A small drone holds its height by an air-pressure sensor on its circuit board, and the rotors' draught upsets the reading. Please design the seal round that sensor. A round cup on the canopy faces the board. Its rim is 3.4 mm inside and 5.75 mm outside, concentric with the sensor, and ends 1.4 mm from the board's face. The sensor stands within the cup's bore. Slow changes of pressure must still reach it, and the cup has no other opening. The gap varies by a tenth or two from craft to craft. The piece is put on the board before the canopy meets it, so it must stay there by itself. 200,000 a year, 0 to 40 °C, dry.

The seal has to block moving air but pass static pressure, so I use open-cell foam: air seeps through it slowly. A solid rubber ring would close the cup completely.

It is a 6.4 mm square with a 3.4 mm hole, die-cut from self-adhesive sheet. The hole matches the cup's bore and leaves the sensor free. The square covers the 5.75 mm rim with 0.3 mm to spare on each side, which allows for placing by hand.

The sheet is 2.0 mm thick and the gap 1.4 mm, so the cup squeezes it by 30%. If the gap grows by 0.2 mm, it is still squeezed by 20%. Corners of 0.5 mm radius suit the steel-rule die and are less likely to lift.

The part in CadQuery (millimetres):

```python
"""Barometer foam. An open-cell collar, squeezed by the canopy's cup: it passes the air's pressure, but not the rotors' draught."""

import cadquery as cq

FOAM_W = 6.4
FOAM_T = 2.0
FOAM_HOLE_D = 3.4


def sheet(size, radius, thickness):
    return cq.Workplane("XY").rect(*size).extrude(thickness).edges("|Z").fillet(radius)


foam = sheet((FOAM_W, FOAM_W), 0.5, FOAM_T).faces(">Z").workplane().hole(FOAM_HOLE_D)

result = foam
```
